On a bag gripper, each lever sits on the end of a 25 mm shaft and must not creep along it. This part ties the two together endwise. The lever is 20 mm thick, its hub is 80 mm across, and it offers four M5 threads, 11 mm deep, on a 40 mm circle about the shaft. The shaft has an M8 thread in its end, which lies 0.2 mm below the lever's face. A 50 kg bag at 1 g pushes endwise with about 490 N. There are four shaft ends on a gripper, so 1,200 a year.

A flat disc is enough: four M5 screws hold it to the lever, and one M8 screw through its middle holds the shaft. The 490 N comes to about 125 N on each small screw, so strength isn't the issue.

I make it 54 mm across, which leaves about 4 mm of steel outside the 5.5 mm screw holes. At 4 mm thick it bridges the 0.2 mm gap over the shaft's end without dishing much when the M8 is tightened. The centre hole is 9 mm.

It is laser-cut from mild steel sheet with all its holes, so nothing is left to machine. Tumbling rounds the edges, because bags and hands pass close by, and blackening protects it.

The model, in OpenSCAD:

```openscad
// Hub cap.

$fn = 96;

eps = 0.01;

HUB_CAP_T = 4;
HUB_CAP_D = 54;

HUB_SCREW_CIRCLE = 40;
HUB_SCREW_COUNT = 4;
HUB_SCREW_START = 45;

// clearance holes
CLEAR_5 = 5.5;
CLEAR_8 = 9;

module ring(diameter, count, start = 0) {
    for (k = [0 : count - 1])
        rotate([0, 0, start + 360 * k / count])
            translate([diameter / 2, 0, 0])
                children();
}

module hole(d) {
    translate([0, 0, -eps])
        cylinder(d = d, h = HUB_CAP_T + 2 * eps);
}

difference() {
    cylinder(d = HUB_CAP_D, h = HUB_CAP_T);
    hole(CLEAR_8);
    ring(HUB_SCREW_CIRCLE, HUB_SCREW_COUNT, HUB_SCREW_START)
        hole(CLEAR_5);
}
```
